- Carries four string posts and their worm shafts on the back of a mandolin's head; two plates per instrument, so 6,000 a year.
- Datum: the wooden back of the head, and the line through the posts. The posts are 23 mm apart.
- Each post passes through with a 5 mm spigot. A 6 mm shoulder lies below the plate, and a 10 mm gear wheel turns above it, from 1.6 mm above the wood.
- Each worm shaft crosses the post line at a right angle, 7.25 mm beyond its post and 6.3 mm above the wood. It is 4 mm thick where it bears. On one side, collars leave a journal from 5.9 to 7.6 mm off the post line.
- The worm pushes along its shaft with 65 N; a post pushes sideways with about 32 N along the post line and, from its wheel's teeth, about 85 N across it.
- The wood reaches 11 mm outward from the post line, 14 mm before the first post and 28 mm past the last.
- The collars are too big to thread through a closed bearing.

One sheet can do both jobs: lie flat round the posts and stand up round the shafts. I stamp it from 1.5 mm quarter-hard C260 brass in a progressive die and gold plate it. The plate is 16 mm wide with 5.1 mm post holes.

Eight brackets are bent up from it, with reliefs of 1.2 mm beside each. The collars rule out a closed eye, so each bracket is stamped as an open hook. Its prong is curled round the shaft at assembly, to a 4.15 mm bore. The brackets' inner faces are 6 mm from the post line, so the collars hold one of each pair with 0.1 mm of play a side.

That bracket takes the worm's thrust. At its 7.8 mm wide root, 65 N x 5.55 mm / 2.9 mm³ = 124 MPa, which quarter-hard brass carries: it yields at about 275 MPa. Hard-rolled brass would be stronger, but its prongs would crack. Each is 1.8 mm wide and curls edgewise to a middle radius of 2.99 mm, so its outer edge stretches by 0.91 / 2.99 = 30%. Hard C260 breaks at about 8%, quarter-hard at about 43%.

Five 2.4 mm screw holes lie on the post line: three in the gaps between a worm and the next wheel, and one in each narrow tip. A shallow coined line decorates the rim.

The model, in CadQuery:

```python
"""Tuner plate. Each bracket is stamped as a hook that is open toward the wheel; its prong is curled shut round the worm's shaft."""

from math import cos, pi, radians, sin
import cadquery as cq

SCREW_CLEAR = 2.4
POST_PITCH = 23
POSTS = [-k * POST_PITCH for k in range(4)]
PLATE_T, PLATE_W, PLATE_SHOULDERS, PLATE_TIPS, TIP_R = 1.5, 16, (4, -82), (9.5, -87), 3.5
PLATE_SCREWS = [9.5, *(x - 13.5 for x in POSTS[:3]), -85.5]
BORDER_W, BORDER_DEPTH = 0.5, 0.2  # the coined line inside the plate's rim; it stops short of brackets and tips
BORDER = [(6.5, 4.4, -35, 7), *((x - 18.75, 6.5, 0, 10) for x in POSTS[:3]), (-85, 3.8, 37, 4.5)]  # x, y, angle, length
MODULE = 0.5
TEETH = 18
WORM_PITCH_D = 5.5
CENTRES = (MODULE * TEETH + WORM_PITCH_D) / 2
WORM_Z = 6.3
PLAY = 0.1
EAR_Y, EAR_W, EAR_R, EAR_BORE, EAR_SEAM, RELIEF = 6, 7.8, 1.2, 4.15, 0.2, 1.2
POST_SPIGOT = 5


def plate_end(shoulder, tip, way):
    """One end of the plate, from its nose to the middle of the plate."""
    middle = sum(PLATE_SHOULDERS) / 2
    nose = [(tip + way * TIP_R * cos(radians(a)), TIP_R * sin(radians(a))) for a in (35, 70)]
    return (
        cq.Workplane("XY")
        .moveTo(tip + way * TIP_R, 0)
        .threePointArc(*nose)
        .tangentArcPoint((shoulder, PLATE_W / 2), relative=False)
        .lineTo(middle, PLATE_W / 2)
        .lineTo(middle, 0)
        .close()
        .extrude(PLATE_T)
        .mirror("XZ", union=True)
    )


def tuner_plate_blank():
    """The flat plate, with a window at each bracket; x = 0 at the lowest post."""
    upper, lower = [plate_end(*end) for end in zip(PLATE_SHOULDERS, PLATE_TIPS, (1, -1))]
    return (
        upper.union(lower)
        .edges("|Z")
        .filter(lambda e: abs(e.Center().y) > PLATE_W / 2 - 0.1)
        .fillet(1.5)
        .pushPoints([(x - CENTRES, side * (EAR_Y - EAR_R + PLATE_W / 2)) for x in POSTS for side in (1, -1)])
        .rect(EAR_W + 2 * RELIEF, PLATE_W)
        .cutBlind(PLATE_T)
        .pushPoints([(x, 0) for x in POSTS])
        .circle((POST_SPIGOT + PLAY) / 2)
        .cutBlind(PLATE_T)
        .pushPoints([(x, 0) for x in PLATE_SCREWS])
        .circle(SCREW_CLEAR / 2)
        .cutBlind(PLATE_T)
    )


def bent(start, radius, top, thick):
    """The section of a quarter bend of sheet and of the leg after it, up to the height top."""
    outer = radius + thick
    c = cos(radians(45))
    return (
        cq.Workplane("YZ")
        .moveTo(start, 0)
        .threePointArc((start + outer * c, outer - outer * c), (start + outer, outer))
        .lineTo(start + outer, top)
        .lineTo(start + radius, top)
        .lineTo(start + radius, outer)
        .threePointArc((start + radius * c, outer - radius * c), (start, thick))
        .close()
    )


EAR_WALL = (EAR_W - EAR_BORE) / 2
PRONG_L = pi * (EAR_BORE + EAR_WALL) / 4 + EAR_BORE / 2 - EAR_SEAM

eye = cq.Workplane("XZ", origin=(0, EAR_Y, WORM_Z))
head = (
    eye.moveTo(EAR_W / 2, 0)
    .threePointArc((0, EAR_W / 2), (-EAR_W / 2, 0))
    .close()
    .extrude(-PLATE_T)
)
bore_r = EAR_BORE / 2
bore = (
    eye.moveTo(bore_r, 0)
    .threePointArc((-bore_r * cos(radians(45)), bore_r * sin(radians(45))), (0, -bore_r))
    .lineTo(PRONG_L, -bore_r)
    .lineTo(PRONG_L, -bore_r + EAR_SEAM)
    .lineTo(bore_r, -bore_r + EAR_SEAM)
    .close()
    .extrude(-PLATE_T)
)
ear = bent(EAR_Y - EAR_R, EAR_R, WORM_Z, PLATE_T).extrude(EAR_W / 2, both=True).union(head).cut(bore)
other_ear = ear.mirror("XZ")

plate = tuner_plate_blank()
for x in POSTS:
    for part in (ear, other_ear):
        plate = plate.union(part.translate((x - CENTRES, 0, 0)))
for x, y, angle, length in BORDER:
    for side in (1, -1):
        line = (
            cq.Workplane("XY", origin=(x, side * y, PLATE_T))
            .transformed(rotate=(0, 0, side * angle))
            .rect(length, BORDER_W)
            .extrude(-BORDER_DEPTH)
        )
        plate = plate.cut(line)

result = plate
```
